In a palletizing robot a carriage runs up and down on two upright profile rails, and this part holds both. The datum is the point midway between the rails, at half their length. The rails are 370 mm apart, 680 mm long and 28 mm wide at the foot, with nine M8 screws at 80 mm pitch. Side frames, 12 mm thick, stand 448 mm apart inside and take the loads. The arm leans back between the rails, so 140 mm to each side must stay open from 50 mm below the datum upward. The carriage carries 9.5 kN in its middle, but its screw pushes 162 mm to one side; runner blocks 150 mm apart in height take that couple. M12 screws of the lifting brackets pass 384.5 mm above the datum, 172 and 200 mm to each side. A rear panel's posts need M6 threads 80 mm below it, 135 mm to each side. Build rate: 100 a year.

Two rails that must run parallel are easiest to get right on one piece, so I make a single plate with two legs and a cross bar. It is 20 mm S235, laser-cut with stock on its long edges. One set-up on the loose plate then mills both edges and both rail grooves, 28.1 mm wide and 3 mm deep.

The offset screw makes a couple of 9.5 x 0.162 = 1.54 kN m. Over 150 mm and two rails, each runner block pushes sideways with about 5 kN. The legs are 69 mm wide, and the 100 mm bar ties them together. It lies from 65 to 165 mm below the datum, under the leaning arm, and its inner corners have a 25 mm radius.

Each edge has seven M10 threads at 105 mm pitch and two 10 mm dowel holes, so the plate can be trued between the frames and then fixed. The dowel holes are drilled and reamed through the frames only after truing; made earlier, they would leave the plate no play. Slotless clearance holes take the brackets' M12 screws.

The part in build123d (millimetres):

```python
"""Lift column. One plate for both lift rails; its cross bar ties the frames against the moment of the offset screw.

X points up, Y across and Z toward the rails; the origin is the brief's datum, on the plate's rear face.
REAR_FOOT, REAR_POSTS, COLUMN_BAR and COLUMN_TOP give heights from the floor; the datum's is LIFT_MIDDLE.
"""

from build123d import *

def row(pitch, count):
    return [pitch * (k - (count - 1) / 2) for k in range(count)]


PITCH = {3: 0.5, 4: 0.7, 5: 0.8, 6: 1, 8: 1.25, 10: 1.5, 12: 1.75, 16: 2, 20: 2.5}  # ISO coarse threads
CLEAR = {3: 3.4, 4: 4.5, 5: 5.5, 6: 6.6, 8: 9, 10: 11, 12: 13.5, 16: 17.5, 20: 22}  # ISO 273 medium
DOWEL_PRESS = 0.03  # a dowel's hole is reamed so much under size where it is to stay
REAR_FOOT = (200, 1195)
LIFT_RANGE = (-100, 280)
RAIL_Y, RAIL_PITCH, RAIL_GROOVE = 185, 80, 3
RAIL_WIDTH = 28
GROOVE_WIDTH, GROOVE_RUN_OUT, GROOVE_CORNER = RAIL_WIDTH + 0.1, 14, 11
LIFT_RAIL = (680, 9)
LIFT_PLATE_Z = (-55, 210)
LIFT_BLOCKS = (0, 150)
LIFT_MIDDLE = REAR_FOOT[1] + sum(LIFT_RANGE) / 2 + sum(LIFT_BLOCKS) / 2
DAMPER_HEIGHT = 47
BUFFER_BLOCK = (88, 70, 25)
BLOCK_REAR_SCREWS = (24, 52)
LIFT_ENDS = [REAR_FOOT[1] + end + edge for end, edge in zip(LIFT_RANGE, LIFT_PLATE_Z)]
BUFFER_BLOCK_Z = LIFT_ENDS[1] + DAMPER_HEIGHT + BUFFER_BLOCK[2] / 2
FRAME_Y = 224
REAR_POSTS = [(-135, 1280), (135, 1280)]
LEG_INSIDE, FRAME_DOWEL, CLAMP_Y = RAIL_Y - 30, 10, 211
COLUMN_T, COLUMN_BAR, COLUMN_TOP, COLUMN_SCREWS, COLUMN_DOWELS, COLUMN_CLAMPS = 20, (1195, 1295), 1764, row(105, 7), row(525, 2), (-285, -50, 50, 285)


def cornered(corners):
    """A polygon whose corners (x, y) or (x, y, radius) are sharp or round."""
    points = [c[:2] for c in corners]
    clockwise = sum(a[0] * b[1] - a[1] * b[0] for a, b in zip(points, points[1:] + points[:1])) < 0
    with BuildSketch() as outline:
        Polygon(*(points[::-1] if clockwise else points), align=None)
        for x, y, *radius in corners:
            if radius and radius[0]:
                fillet(outline.vertices().sort_by_distance((x, y, 0))[0], radius[0])
    return outline.sketch


def both_sides(half):
    """The corners of an outline that is symmetric about Y, from those on its right."""
    return half + [(-c[0], *c[1:]) for c in half[::-1]]


DOWN = (Align.CENTER, Align.CENTER, Align.MAX)


def top(z):
    return Plane.XY.offset(z)


def spots(face, points):
    turned_over = face.z_dir.Z < -0.99
    return [face.location * Pos(x, -y if turned_over else y) for x, y in points]


def holes(face, points, d, depth):
    with Locations(*spots(face, points)):
        Cylinder(d / 2, depth, align=DOWN, mode=Mode.SUBTRACT)


def tapped(face, points, d, depth):
    """Blind threads, drilled three pitches deeper."""
    holes(face, points, d, depth)
    holes(face, points, d - PITCH[d], depth + 3 * PITCH[d])


def rail_edges(thickness):
    return [Plane((0, way * FRAME_Y, thickness / 2), x_dir=(1, 0, 0), z_dir=(0, way, 0)) for way in (-1, 1)]


def both_legs(along, y):
    return [(x, way * y) for way in (-1, 1) for x in along]


def rail_seats(thickness, rail, screws, dowels, clamps):
    """Both rails' grooves and both edges are milled in one set-up, on the loose plate."""
    length, count = rail
    with BuildSketch(top(thickness)) as grooves:
        with Locations(*both_legs([0], RAIL_Y)):
            RectangleRounded(length + 2 * GROOVE_RUN_OUT, GROOVE_WIDTH, GROOVE_CORNER)
    extrude(grooves.sketch, -RAIL_GROOVE, mode=Mode.SUBTRACT)
    holes(top(thickness), both_legs(row(RAIL_PITCH, count), RAIL_Y), 8, thickness)
    holes(top(thickness), both_legs(clamps, CLAMP_Y), CLEAR[8], thickness)
    for edge in rail_edges(thickness):
        tapped(edge, [(x, 0) for x in screws], 10, 20)
        holes(edge, [(x, 0) for x in dowels], FRAME_DOWEL - DOWEL_PRESS, 18)


COLUMN_POSTS, COLUMN_HOLES = [(z - LIFT_MIDDLE, y) for y, z in REAR_POSTS], [hole for y in BLOCK_REAR_SCREWS for hole in both_legs([BUFFER_BLOCK_Z - LIFT_MIDDLE], FRAME_Y - y)]


def column_outline(stock=0):
    foot, (under, over), head = -LIFT_RAIL[0] / 2, (z - LIFT_MIDDLE for z in COLUMN_BAR), COLUMN_TOP - LIFT_MIDDLE
    return Rot(0, 0, -90) * cornered(both_sides([(LEG_INSIDE, under, 25), (LEG_INSIDE, foot, 3), (FRAME_Y + stock, foot), (FRAME_Y + stock, head), (LEG_INSIDE, head, 3), (LEG_INSIDE, over, 25)]))


with BuildPart() as column:
    extrude(column_outline(), COLUMN_T)
    rail_seats(COLUMN_T, LIFT_RAIL, COLUMN_SCREWS, COLUMN_DOWELS, COLUMN_CLAMPS)
    holes(top(COLUMN_T), COLUMN_POSTS, 6, COLUMN_T)
    holes(top(COLUMN_T), COLUMN_HOLES, CLEAR[12], COLUMN_T)

result = column.part
```
